We need the piece that joins a robot's hip drive to its waist drive. Datum: the hip axis at the robot's middle; x rearward, y to the right, z up.

Hip drive: output to the left, mounting face at y = −45.5, pilot 104 mm, eight M5 threads on 114 mm. Its case, 124 mm across, lies behind that face. Peak torque is 484 N m.

Waist drive: axis along x at z = 128, output to the rear, mounting face at x = 37, pilot 89 mm, eight M4 threads on 102 mm, case 110 mm. Peak 217 N m.

Both drives go in from their motor ends. The thigh's fork stands at y = ±72. A lug on its left side, radius 53 to 60 and 16° wide, reaches in to y = −63.5. With body and thigh in line it stands 147.5° from the top, measured toward the front. The body must stop at 30° back and 100° forward.

Dry hall, 100 a year.

Two axes at right angles, 128 mm apart, have to stay true under 484 N m. One milled block of 7075 does that without a joint between them. A casting would need its own tool for 100 a year, and the same seats machined.

Each drive sits in a barrel open at the motor end. The bores are 124.5 and 110.5 mm, and the barrels 132 and 118 mm outside, so the walls are 3.75 mm. At the output ends, walls of 12 and 9 mm take the pilots and the screws. Where the barrels cross, 128 − 62.25 − 55.25 = 10.5 mm of metal remains between the bores. A column 84 mm wide and 71 mm deep ties them, with 10 mm radii where it meets the barrels. Every bore can be milled straight in from one end or the other.

Two lugs on the hip's output side end the travel. They are 12° wide, 12.5 mm high, and centred at 33.5° and 191.5° from the top. They stop at y = −70, 2 mm short of the fork.

CAD program (OpenSCAD, mm):

```openscad
// Pelvis housing.

$fn = 192;

PELVIS_RISE = 128;
HIP_RANGE = [-30, 100];
LEAD = 0.5;  // lead-in chamfer
CORNER = 10;  // inside corners that the large cutter leaves
CLEAR = [[3, 3.4], [4, 4.5], [5, 5.5], [6, 6.6], [8, 9]];
eps = 0.01;

// A joint module about z. It seats on z = 0, with its output above and its motor below:
// od, mount (bolt circle, thread, count), wall of the link under the mounting screws,
// out (diameter, height), height of the hub
M25 = [110, [102, 4, 8], 9, [85, 10], 11];
M32 = [124, [114, 5, 8], 12, [100, 15], 11.5];

function od(m) = m[0];
function mount(m) = m[1];
function wall(m) = m[2];
function pilot(m) = m[3][0] + 4;
function face(m) = m[3][1] + m[4];  // the output face

FORK_IN = 72;
STOP_BORE = 106;
FORK_LUG = [60, 16, 8.5];  // radius, degrees, height
BARREL_LUG = [62, 12, 12.5];
HIP_STOP = [147.5, -1];  // the fork's lug: degrees from the link's top, and the way that it moves in the barrel
BARREL_WALL = 4;
WAIST_FACE = 58;

// Distances of the seats from the middle, and depths of the barrels' bores
HIP_SEAT = FORK_IN - face(M32);
WAIST_SEAT = WAIST_FACE - face(M25);
HIP_BARREL = 72;
WAIST_BARREL = 62;

function polar(radius, angle) = radius * [cos(angle), sin(angle)];
function barrel_r(m) = od(m) / 2 + BARREL_WALL;

// Frames of the seats: x up, z the way of the output
module at_hip() {
    translate([0, -HIP_SEAT, 0]) rotate([0, -90, 90]) children();
}

module at_waist() {
    translate([WAIST_SEAT, 0, PELVIS_RISE]) rotate([0, -90, 180]) children();
}

// Clearance holes for the mounting screws, through the link's wall
module seat_holes(m) {
    count = mount(m)[2];
    for (k = [0 : count - 1])
        translate(polar(mount(m)[0] / 2, 360 * k / count + 180 / count))
            translate([0, 0, -eps])
                cylinder(d = lookup(mount(m)[1], CLEAR), h = wall(m) + 2 * eps);
}

// The H7 pilot through the link's wall, and the bore of a barrel behind it
module pilot_bore(m, barrel) {
    r = pilot(m) / 2;
    wide = od(m) / 2 + 0.25;
    rotate_extrude()
        polygon([
            [0, wall(m) + eps], [r, wall(m) + eps], [r, LEAD], [r + LEAD, 0],
            [wide, 0], [wide, LEAD - barrel], [wide + LEAD, -barrel],
            [wide + LEAD, -barrel - eps], [0, -barrel - eps]
        ]);
}

// Pieces of a ring round a leg joint's output
module lugs(angles, radius, span) {
    difference() {
        intersection() {
            circle(radius);
            union()
                for (angle = angles)
                    polygon([[0, 0], polar(2 * radius, angle - span / 2), polar(2 * radius, angle + span / 2)]);
        }
        circle(d = STOP_BORE);
    }
}

module barrel_lugs(stop, range) {
    beyond = (FORK_LUG[1] + BARREL_LUG[1]) / 2;
    lugs([stop[0] + stop[1] * (range[0] - beyond), stop[0] + stop[1] * (range[1] + beyond)],
         BARREL_LUG[0], BARREL_LUG[1]);
}

// A cross housing seen along one of its modules: that module's barrel,
// and a column as wide as the other's is long
module cross_outline(m, rise, ends) {
    offset(r = -CORNER) offset(delta = CORNER) {
        circle(barrel_r(m));
        translate([rise, (ends[0] + ends[1]) / 2])
            square([2 * abs(rise), abs(ends[0] - ends[1])], center = true);
    }
}

// Two barrels at right angles, one above the other
difference() {
    union() {
        intersection() {
            at_hip()
                linear_extrude(400, center = true)
                    cross_outline(M32, PELVIS_RISE, [-WAIST_SEAT - wall(M25), WAIST_BARREL - WAIST_SEAT]);
            at_waist()
                linear_extrude(400, center = true)
                    cross_outline(M25, -PELVIS_RISE, [HIP_SEAT + wall(M32), HIP_SEAT - HIP_BARREL]);
        }
        at_hip()
            translate([0, 0, wall(M32) - eps])
                linear_extrude(BARREL_LUG[2] + eps)
                    barrel_lugs(HIP_STOP, HIP_RANGE);
    }
    at_hip() {
        pilot_bore(M32, HIP_BARREL);
        seat_holes(M32);
    }
    at_waist() {
        pilot_bore(M25, WAIST_BARREL);
        seat_holes(M25);
    }
}
```
